- Body of a five-port air valve that steers 4 to 8 bar to an actuator.
- Datum: middle of the spool; x along it, z up, actuator face at y = 17.
- Spool: 11.9 mm, with O-rings at x = ±6.75, ±11.25 and ±28 for a 12 mm bore. It shifts 2.25 mm either way. Pistons on its ends, 84.5 mm apart, must stop it.
- Actuator face: ports at x = ±12, z = −1.5; M5 threads at x = ±12, z = 14.5 and −17.5.
- Pilot units, one on each end, 34 × 46 mm (z = −24 to 22): each needs supply air at y = 0, z = −15, and two M3 threads. At the +x end these are at y = 7, z = 15 and y = −7, z = −18; at the other end y changes sign.
- Supply comes from below and two exhausts leave upward, all G3/8.
- It must also fit on a manifold, held from above by two M4 screws at x = 30.5, y = −13 and x = −30.5, y = 13.
- Hosed down. 3,000 a year.

The work here is a precise bore crossed by many drillings, so I machine it from sawn 6061 bar.

- **Length:** 80 mm. The pistons are 84.5 mm apart, so they meet the end faces after 4.5 mm.
- **Galleries:** five, 15 mm across and 9 mm apart. The lands between them lie at x = ±4.5 and ±13.5. At each end of the shift, two of the four inner O-rings stop on a land and two in a gallery. The land edges have 30° lead-ins, because the rings cross them at every shift.
- **Outlets:** drilled at x = ±9, straight into their galleries. A 20 mm seal seat round each actuator port still encloses them.
- **Screws:** the exhaust threads fill the place of the upper M5 pair, so only the lower pair is used. Just 1 mm of wall is left between those holes and the inlet thread.
- **Pilot feeds:** 3 mm holes that climb at 7° from each end to the inlet. Drilled level, they would cut into the screw holes.

The model, in CadQuery:

```python
"""Spool body."""

import math
import cadquery as cq

BACK = (0, 1, 0)
FRONT = (0, -1, 0)
UP = (0, 0, 1)
DOWN = (0, 0, -1)
SIDES = (1, -1)
M3 = 3
G3_8 = 16.66
LEAD_IN, LEAD_ANGLE = 0.4, 30  # on the edges that O-rings pass


def polar(r, angle):
    return r * math.cos(math.radians(angle)), r * math.sin(math.radians(angle))


def slope(angle):
    return math.tan(math.radians(angle))


def level(points, z):
    return [(x, y, z) for x, y in points]


NAMUR_X = 12
NAMUR_RISE = 16
BLOCK_L, BLOCK_W, BLOCK_TOP, BLOCK_BOTTOM, BLOCK_EDGE, SPOOL_RISE = 80, 34, 22, -24, 1.5, 1.5
SPOOL_D = 12
GALLERY_PITCH = 9
GALLERY_D = 15
GALLERY_W = 5.5
GALLERIES = [k * GALLERY_PITCH for k in range(-2, 3)]
LAND_EDGES = [-BLOCK_L / 2, *[x + GALLERY_W / 2 for x in GALLERIES]]
PORT_D = 15.25
INLET, INLET_DEPTH = [(0, 0, BLOCK_BOTTOM)], 14.7  # ISO 228 port underneath
EXHAUSTS, EXHAUST_DEPTH = [(s * 13.5, -s * 2, BLOCK_TOP) for s in SIDES], 12.2
INLET_WAY = [(0, 0, BLOCK_BOTTOM + INLET_DEPTH)]
EXHAUST_WAYS = [(s * 2 * GALLERY_PITCH, -s, BLOCK_TOP - EXHAUST_DEPTH) for s in SIDES]
OUTLETS = [(s * GALLERY_PITCH, BLOCK_W / 2, 0) for s in SIDES]
FACE_SEATS = [(s * NAMUR_X, BLOCK_W / 2, -SPOOL_RISE) for s in SIDES]
BLOCK_SCREWS = [(s * NAMUR_X, -BLOCK_W / 2, -SPOOL_RISE - NAMUR_RISE) for s in SIDES]  # holes opened for screws in the pad's lower pair
EARS, EAR_W, EAR_DEPTH = [(s * 30.5, -s * 13) for s in SIDES], 10, 4
PILOT_SCREWS = [(7, 15), (-7, -18)]
FEED_Z = -15
FEED_RUN, FEED_RISE = polar(1, 7)  # the feeds climb over the screw holes to the inlet


def drill(body, at, along, d, depth):
    """Cut like holes from their mouths, along the way in."""
    for mouth in at:
        body = body.cut(cq.Solid.makeCylinder(d / 2, depth, cq.Vector(*mouth), cq.Vector(*along)))
    return body


def lead_in(body, at, along, d, size=LEAD_IN):
    """Cut tapered mouths on bores of diameter d."""
    for mouth in at:
        body = body.cut(cq.Solid.makeCone(
            d / 2 + size, d / 2 - size, 2 * size / slope(LEAD_ANGLE), cq.Vector(*mouth), cq.Vector(*along)))
    return body


body = (
    cq.Workplane("XY", origin=(0, 0, BLOCK_BOTTOM))
    .box(BLOCK_L, BLOCK_W, BLOCK_TOP - BLOCK_BOTTOM, centered=(True, True, False))
    .edges("|X")
    .fillet(BLOCK_EDGE)
)

# spool bore and its galleries
body = body.cut(cq.Workplane("YZ").circle(SPOOL_D / 2).extrude(BLOCK_L / 2, both=True))
for x in GALLERIES:
    body = body.cut(cq.Workplane("YZ", origin=(x, 0, 0)).circle(GALLERY_D / 2).extrude(GALLERY_W / 2, both=True))
for s in SIDES:
    body = lead_in(body, [(s * x, 0, 0) for x in LAND_EDGES], (s, 0, 0), SPOOL_D)

# seats for manifold screws, open to the side
for x, y in EARS:
    body = body.cut(
        cq.Workplane("XY", origin=(x, 2 * y, BLOCK_TOP))
        .slot2D(2 * abs(y) + EAR_W, EAR_W, 90)
        .extrude(-EAR_DEPTH)
    )

# ports and their ways to the galleries
body = drill(body, INLET, UP, PORT_D, INLET_DEPTH)
body = drill(body, INLET, UP, G3_8, 12.5)
body = drill(body, INLET_WAY, UP, 5, -5 - BLOCK_BOTTOM - INLET_DEPTH)
body = drill(body, EXHAUSTS, DOWN, PORT_D, EXHAUST_DEPTH)
body = drill(body, EXHAUSTS, DOWN, G3_8, 10)
body = drill(body, EXHAUST_WAYS, DOWN, 5, 5)
body = drill(body, OUTLETS, FRONT, 5, 12)
body = drill(body, FACE_SEATS, FRONT, 20, 1.6)

# mounting holes
body = drill(body, BLOCK_SCREWS, BACK, 5.3, BLOCK_W)
body = drill(body, BLOCK_SCREWS, BACK, 8.8, 11)
body = drill(body, level(EARS, BLOCK_TOP - EAR_DEPTH), DOWN, 4.5, BLOCK_TOP - BLOCK_BOTTOM - EAR_DEPTH)

# pilot taps, feeds and feed seats on both ends
for s in SIDES:
    taps = [(s * BLOCK_L / 2, s * y, z) for y, z in PILOT_SCREWS]
    feed = [(s * BLOCK_L / 2, 0, FEED_Z)]
    body = drill(body, taps, (-s, 0, 0), 2.5, 11)
    body = drill(body, taps, (-s, 0, 0), M3, 9.5)
    body = drill(body, feed, (-s * FEED_RUN, 0, FEED_RISE), 3, 33.5)
    body = drill(body, feed, (-s, 0, 0), 6, 1.2)

result = body
```
